A robot's lifting handles stand on a 1.5 mm deck that is too thin to lift by. Each handle leg needs its own support from the frame: 20 supports a year.

- Joins the outer side face of a 20 mm square stainless tube with 2 mm corner radii. The tube's top is level with the deck's underside.
- The leg comes down through the deck, 27 mm out from that face. It is an M8 thread reaching 14.5 mm below the deck's underside.
- An M8 lock nut, 13 mm across flats and 9.2 mm high, goes on from below and needs a key's room.
- One leg may take 350 N upward if the strap slips to its end.
- The hand-welded frame may be 1 mm off.
- The body's skin is 44 mm out from the tube's face.

The load is a short cantilever: 350 N × 27 mm = 9.5 N·m at the tube. A channel folded from 2 mm stainless 304, 32 mm wide and 18 mm deep, has a section modulus of about 320 mm³ there, so it sees 30 MPa. A flat 2 mm strip of that width has only 21 mm³ and would fold up.

The channel opens downward. Its web lies against the deck and takes the nut's pull, and the open side leaves room for nut and key. The flanges stop at 18 mm, where the tube's lower corner begins to round, so their welds stay on the flat face.

It is 40 mm long, 4 mm short of the skin. The 10 mm hole gives the M8 leg 1 mm each way for the frame's error. Laser cutting and two folds need no tooling.

CAD program (CadQuery, mm):

```python
"""Handle stub. Reaches from a deck rail under a handle's leg, so that the frame takes the lift; z runs down from the deck."""

import cadquery as cq

HANDLE_Y = 208
STUB_T, STUB_W, STUB_LEN, STUB_HOLE = 2, 32, 40, 10  # the channels that carry the handles
TUBE, TUBE_R = 20, 2
RAIL_HALF = 171

STUB_Y = RAIL_HALF + TUBE / 2

depth = TUBE - TUBE_R

# each bend has an inner radius of STUB_T
inside = (
    cq.Workplane("XY", origin=(0, 0, STUB_T))
    .box(STUB_W - 2 * STUB_T, STUB_LEN, depth - STUB_T, centered=(True, False, False))
    .edges("|Y and <Z")
    .fillet(STUB_T)
)

result = (
    cq.Workplane("XY")
    .box(STUB_W, STUB_LEN, depth, centered=(True, False, False))
    .edges("|Y and <Z")
    .fillet(2 * STUB_T)
    .cut(inside)
    .faces("<Z")
    .workplane(origin=(0, HANDLE_Y - STUB_Y, 0))
    .hole(STUB_HOLE)
)
```
